- Output of a robot joint: it holds three planet gears and drives the link.
- Datum: the link face; depths run rearward.
- Link: six M5 screws and three Ø4 pins on Ø40, pins midway between screws; Ø30 spigot, 3 mm tall.
- Output bearing: Ø50 bore, depth 3.3 to 11.3, clamped from the front by an M49 x 0.75 ring nut.
- Planets: tip Ø25.8, 13 mm wide, depth 13.4 to 26.4, with a 0.5 mm shim each side, 16.2 mm off the axis, on Ø6 x 24 pins. A 3 mm plate behind holds the pins' far ends, with M3 screws on Ø45 between the planets.
- The sun's end bearing, Ø13 x 4, depth 8.3 to 12.3, has a 0.6 mm spring in front.
- Ring gear teeth surround it at Ø56.3.
- Peak 55 N m; 1,300 N across and 550 N along the axis at the link face.
- 1,500 a year.

At peak each pin pushes with 55/(3 x 0.0162) = 1,130 N. Held at one end only, it would tilt its gear, so three posts 14.2 mm tall carry the plate behind the planets. The posts fill the room between the gears, inside Ø54, and leave about 0.6 mm to the teeth. The pins are pressed 7.8 mm deep and stop on flat floors.

In front, a shoulder and a Ø50 h6 journal take the bearing. The journal ends 0.7 mm short of the bearing's front, so the nut presses on the bearing. The M49 thread runs out in a 1.1 mm relief.

The link's screws sit 30° away from the planets. Their holes then pass between the pin holes with about 4.5 mm of metal. Between the link's recess, 4 mm deep, and the seat for spring and sun bearing a 3.7 mm wall remains.

Fine threads, pressed pins and link pins all load it, so I choose 7075-T6, turned, milled and anodised.

CAD program (build123d, mm):

```python
"""Planet carrier. Z = 0 is the face that the planets' front shims lie on, 12.8 mm behind the link face; +Z points to the link."""

from math import cos, dist, radians, sin, tan
from build123d import *

edge = 0.3
lead_in = 0.3
pin_press = 0.03
pitch_of = {2: 0.4, 2.5: 0.45, 3: 0.5, 4: 0.7, 5: 0.8}  # ISO 261 coarse threads
drill_point = 140
barrel_l = 35
output_bore = 50
output_w = 8
tip_od = 13
tip_w = 4
pin_d = 6
pin_depth = 7.8
shim_t = 0.5
spring_gap = 0.6
front_t = 4.5
step_t = 2
bearing_proud = 0.5
large_screw = 3
output_proud = 1.8
lock_thread = 49
journal_l, relief_w, relief_depth = 7.3, 1.1, 0.55  # the thread runs out in a relief
link_screw, link_circle, link_thread, link_drill = 5, 40, 8.5, 10
link_dowel, link_dowel_depth, link_dowel_drill = 4, 6, 7
link_recess_d, link_recess_depth = 30, 4
link_angles = [30 + 60 * k for k in range(6)]
module = 0.6
sun_teeth = 12
planet_teeth = 42
planet_count = 3
orbit_r = module * (sun_teeth + planet_teeth) / 2
planet_angles = [k * 360 / planet_count for k in range(planet_count)]
post_angles = [a + 180 / planet_count for a in planet_angles]
planet_w, planet_play = 13, 0.2
sun_w = 14.5
sun_collar_l = 0.5
carrier_d, carrier_shoulder = 54, 1.5
post_h = planet_w + 2 * shim_t + planet_play
post_inner_r, planet_room_r, post_w = 12.5, 13.5, 11
post_circle, post_thread, post_drill = 45, 8, 9
cap_face_z = barrel_l + front_t
mount_z = cap_face_z + step_t
link_z = mount_z + output_proud
lock_z = cap_face_z + bearing_proud
output_z = lock_z - output_w
carrier_z = output_z - carrier_shoulder
carrier_t = link_z - carrier_z
sun_z = 16
tip_bearing_z = sun_z + sun_w + sun_collar_l
DOWN = (Align.CENTER, Align.CENTER, Align.MAX)


def polar(r, angle):
    return r * cos(radians(angle)), r * sin(radians(angle))


def on_circle(d, angles):
    return [polar(d / 2, a) for a in angles]


def lathe_section(outside, inside):
    """Outer and inner contour as (radius, z), rear to front, from corners (diameter, z) or (diameter, z, chamfer)."""
    loop = [(p[0] / 2, p[1], p[2] if len(p) > 2 else 0) for p in outside + inside[::-1]]
    corners = []
    for k, (r, z, size) in enumerate(loop):
        sides = (loop[k - 1][:2], loop[(k + 1) % len(loop)][:2])
        corners.append([(r + (a - r) * size / dist((r, z), (a, b)), z + (b - z) * size / dist((r, z), (a, b))) for a, b in sides] if size else [(r, z)])
    return sum(corners[:len(outside)], []), sum(corners[len(outside):], [])[::-1]


def half_section(section):
    with BuildSketch(Plane.XZ) as sketch:
        Polygon(*section[0], *section[1][::-1], align=None)
    return sketch.sketch


def face_at(z, places, rear=False):
    """Places for holes that enter the face at z, from the front or from the rear."""
    return Locations(*[Location((x, y, z), (180 * rear, 0, 0)) for x, y in places])


def bored(d, depth):
    Cylinder(d / 2, depth, align=DOWN, mode=Mode.SUBTRACT)


def drilled(d, depth):
    bored(d, depth)
    with Locations((0, 0, -depth)):
        Cone(0, d / 2, d / 2 / tan(radians(drill_point / 2)), align=DOWN, mode=Mode.SUBTRACT)


def tapped(d, thread, drill):
    bored(d, thread)
    drilled(d - pitch_of[d], drill)


def mouth(d, depth):
    Cone(d / 2, d / 2 + depth, depth, align=DOWN, mode=Mode.SUBTRACT)


def reamed(d, depth, drill):
    bored(d, depth)
    drilled(round(d - 0.2, 1), drill)
    mouth(d, lead_in)


def pocket(sketch, z_from, z_to):
    extrude(Pos(0, 0, z_from) * sketch, abs(z_to - z_from), dir=(0, 0, 1 if z_to > z_from else -1), mode=Mode.SUBTRACT)


tip_seat, journal_end, link_floor = tip_bearing_z + tip_w + spring_gap - carrier_z, carrier_shoulder + journal_l, carrier_t - link_recess_depth
carrier_section = lathe_section(
    [(carrier_d, -post_h, edge), (carrier_d, carrier_shoulder), (output_bore, carrier_shoulder), (output_bore, journal_end, lead_in), (lock_thread, journal_end), (lock_thread, carrier_t, 0.5)],
    [(2 * post_inner_r, -post_h), (2 * post_inner_r, 0), (tip_od, 0, lead_in), (tip_od, tip_seat), (0, tip_seat), (0, link_floor), (link_recess_d, link_floor), (link_recess_d, carrier_t, lead_in)])
planet_places = on_circle(2 * orbit_r, planet_angles)


def planet_room_plan():
    """The room between two posts for the planet on +X, open to the outside."""
    half = 180 / planet_count
    apex = post_w / 2 / sin(radians(half))
    x, y = polar(carrier_d / 2 + 6, half)
    with BuildSketch() as plan:
        Polygon((apex, 0), (apex + x, -y), (carrier_d, -y), (carrier_d, y), (apex + x, y), align=None)
        Circle(carrier_d / 2 + 8, mode=Mode.INTERSECT)
        with Locations((orbit_r, 0)):
            Circle(planet_room_r)
    return plan.sketch


with BuildPart() as carrier:
    revolve(half_section(carrier_section), Axis.Z)
    for angle in planet_angles:
        pocket(Rot(0, 0, angle) * planet_room_plan(), -post_h, 0)
    with BuildSketch(Plane.XZ):
        with Locations((lock_thread / 2 - relief_depth, journal_end)):
            Rectangle(2 * relief_depth, relief_w, align=Align.MIN)
    revolve(axis=Axis.Z, mode=Mode.SUBTRACT)
    with face_at(0, planet_places, rear=True):  # the pins stop on the flat floors
        bored(pin_d - pin_press, pin_depth - 0.5)
        bored(pin_d - 0.2, pin_depth)
        mouth(pin_d - pin_press, lead_in)
    with face_at(-post_h, on_circle(post_circle, post_angles), rear=True):
        tapped(large_screw, post_thread, post_drill)
    with face_at(carrier_t, on_circle(link_circle, link_angles)):
        tapped(link_screw, link_thread, link_drill)
    with face_at(carrier_t, on_circle(link_circle, post_angles)):
        reamed(link_dowel, link_dowel_depth, link_dowel_drill)

result = carrier.part
```
